Four times a year the workshop needs this clamp, which presses a zoom lens into a 90° vee on an arm that swings. The barrel is 46 mm across; its saddle, 64 mm wide and 7 mm thick, ends at the height of the barrel's axis with M4 threads 10.5 mm deep, 27 mm to each side. Between clamp and barrel goes a rubber pad, 12 × 6 mm and 5 mm high, to be squeezed by 1.1 mm, which then presses with about 80 N. A camera hangs on the lens's far end, so one clamp sees up to 10 N sideways.

A lens barrel shouldn't be squeezed by hard metal. The bore is 47 mm, 0.5 mm clear all round, and the pad alone touches the barrel. Clamp and saddle meet solidly, so the squeeze comes from the pad seat's height, 26.9 mm over the axis, and not from the screws. Its 80 N far exceed the 10 N of side load.

The clamp is milled from 6061-T6 and is 7 mm thick, to match the saddle. An 8 mm counterbore for an M4 head wouldn't fit in that. Instead the outer corners are milled down from 30 to 26 mm, and the 7 mm heads stand on these ears. An M4 × 35 screw then has 9 mm in the saddle's thread.

The crown keeps 3.1 mm of metal over the pad. Beside each screw hole 1.25 mm remains toward the bore.

The part in build123d (millimetres):

```python
"""Lens clamp."""

from build123d import *

CLEARANCE = {3: 3.4, 4: 4.5, 5: 5.5, 8: 9}
COUNTERBORE = {3: 6.5, 4: 8, 5: 9.5}
ARM_W = 64
BEAM_HEIGHT = 30
LENS_D = 46
LENS_CLAMP_T = 7
LENS_EAR = 26
CLAMP_SCREW = 27
CRADLE_PLAY = 0.5
CUSHION = (12, 6, 5)
SQUEEZE = 1.1
CUSHION_ROOM = 20
CUSHION_ROOM_R = 3.5
WAYS = {"+X": (1, 0, 0), "-X": (-1, 0, 0), "+Y": (0, 1, 0), "-Y": (0, -1, 0), "+Z": (0, 0, 1), "-Z": (0, 0, -1)}
HOLE_TABLE = []  # every hole drilled below: mouth, way out, kind and sizes


def spots(way, level, points=((0, 0),)):
    """Places on the face that looks toward way, at level along that axis; points are the two other coordinates."""
    k = "XYZ".index(way[1])
    return [Plane(origin=(*p[:k], level, *p[k:]), z_dir=WAYS[way]).location for p in points]


def spun(outline):
    """A solid of revolution about Z from (radius, z) corners."""
    return Solid.revolve(Face(Wire.make_polygon([(r, 0, z) for r, z in outline])), 360, Axis.Z)


def hole(places, outline, **row):
    """Cuts the (radius, depth) outline at each place."""
    with Locations(*places):
        add(spun([(0, 0), *((r, -z) for r, z in outline)]), mode=Mode.SUBTRACT)
    HOLE_TABLE.extend(dict(row, at=tuple(p.position), out=tuple(Plane(p).z_dir)) for p in places)


def cleared(places, m, depth, sunk=0):
    """A screw's clearance hole, counterbored by sunk."""
    d, head = CLEARANCE[m], COUNTERBORE.get(m, 0) * bool(sunk)
    bore = [(head / 2, 0), (head / 2, sunk), (d / 2, sunk)] if sunk else [(d / 2, 0)]
    hole(places, [*bore, (d / 2, depth), (0, depth)], kind="drill", d=d, depth=depth, blind=False, head=head, sunk=sunk)


def both(x, y=0):
    return [(-x, y), (x, y)]


def cushion_seat(d):
    return d / 2 + CUSHION[2] - SQUEEZE


def clamp_section(d, play):
    """Clear of the barrel all round, with a flat in the crown for the pad."""
    with BuildSketch() as section:
        Rectangle(ARM_W, BEAM_HEIGHT, align=(Align.CENTER, Align.MIN))
        Circle(d / 2 + play, mode=Mode.SUBTRACT)
        RectangleRounded(CUSHION_ROOM, 2 * cushion_seat(d), CUSHION_ROOM_R, mode=Mode.SUBTRACT)
    return section.sketch


section = clamp_section(LENS_D, CRADLE_PLAY)
with BuildPart() as clamp:
    with BuildSketch():
        add(section)
        with Locations(*both(ARM_W / 2, BEAM_HEIGHT)):
            RectangleRounded(24, 2 * (BEAM_HEIGHT - LENS_EAR), 3.5, mode=Mode.SUBTRACT)
    extrude(amount=LENS_CLAMP_T / 2, both=True)
    cleared(spots("+Y", LENS_EAR, both(CLAMP_SCREW)), 4, LENS_EAR)

result = clamp.part
```
